Design the undriven axle of a trolley that runs on greenhouse pipes. Distances are from the trolley's middle, and both sides are alike.

- Two bearing units of 25 mm bore carry it. Their inner rings run from 221.7 to 255.8 mm and are fixed with grub screws.
- A wheel of 25 mm bore bears against each ring and ends at 313 mm. It is locked to the axle by a parallel key 8 × 7 × 40 to DIN 6885, centred at 282 mm.
- A disc held by one M10 screw keeps each wheel on. Tightening it must not squeeze the bearings.
- Each wheel meets its pipe at 275 mm, with up to 4 kN.
- The air is warm and wet.

Sixty are needed a year.

The bearings and wheels both want 25 mm, so the axle can be one straight diameter. I start from ground C45 bar at h6, left unhardened, and leave the seats as they come. Hardened shafting has a skin of about 60 HRC, too hard for the grub screws to bite, so the bearing rings would creep round on the axle and wear it. Only the ends and keyways need machining, and the length between the seats is plated against rust.

The bearing carries at its balls, which lie 19.8 mm in from the ring's outer end, at 236 mm. The load acts 39 mm outside them: 4000 × 39 = 156 N m. On a 25 mm section that is about 102 MPa. Unhardened C45 stands about 250 MPa in rotating bending, and about half of that at the edge of a bearing ring, so it still suits.

The axle is 626.4 mm long, so each end stands 0.2 mm beyond its wheel. The disc therefore seats on the axle, and the screw clamps neither wheel nor bearing. The ends are tapped M10, with holes 26 mm deep. The two keyways are 4 mm deep, 40 mm long and in line, and both ends have a 1 mm chamfer to enter the bearings.

The model, in FreeCAD:

```python
"""Front axle."""

import FreeCAD as App
import Part
from FreeCAD import Vector

LEAD_IN = 1  # chamfer on pins and bores
RAIL_D = 51
GAUGE = 550
HALF_FRAME = 220
FLANGE_T = 10
FLANGE_PLAY = 2.5
AXLE_D = 25
UNIT_Z = 35.8
WHEEL_X = HALF_FRAME + UNIT_Z
WHEEL_WIDTH = (GAUGE + RAIL_D) / 2 + FLANGE_PLAY + FLANGE_T - WHEEL_X
WHEEL_PLAY, AXLE_THREAD = 0.2, 26
AXLE_HALF = WHEEL_X + WHEEL_WIDTH + WHEEL_PLAY  # the end discs seat on the axle, so that their bolts don't load the bearings
KEY_B = 8
KEY_H = 7
KEY_SHAFT = 4
WHEEL_KEY = 40
WHEEL_KEY_X = 282
Z = Vector(0, 0, 1)


def keyway(z, length):
    """A round-ended slot along the shaft, centred at z."""
    x = AXLE_D / 2 - KEY_SHAFT
    r = KEY_B / 2
    low, high = z - length / 2, z + length / 2
    a, b = Vector(x, -r, low + r), Vector(x, -r, high - r)
    c, d = Vector(x, r, high - r), Vector(x, r, low + r)
    outline = Part.Wire([
        Part.LineSegment(a, b).toShape(),
        Part.Arc(b, Vector(x, 0, high), c).toShape(),
        Part.LineSegment(c, d).toShape(),
        Part.Arc(d, Vector(x, 0, low), a).toShape(),
    ])
    return Part.Face(outline).extrude(Vector(KEY_H, 0, 0))


WHEEL_KEYS = [(-WHEEL_KEY_X, WHEEL_KEY), (WHEEL_KEY_X, WHEEL_KEY)]

shaft = Part.makeCylinder(AXLE_D / 2 - 0.005, 2 * AXLE_HALF, Z * -AXLE_HALF)  # ground C45 at h6, unhardened, so that the bearings' grub screws bite
shaft = shaft.makeChamfer(LEAD_IN, [e for e in shaft.Edges if isinstance(e.Curve, Part.Circle)])
for z, length in WHEEL_KEYS:
    shaft = shaft.cut(keyway(z, length))

for side in (-1, 1):
    shaft = shaft.cut(Part.makeCylinder(10 / 2, AXLE_THREAD, Z * (side * AXLE_HALF), Z * -side))

result = shaft
Part.show(result)
```
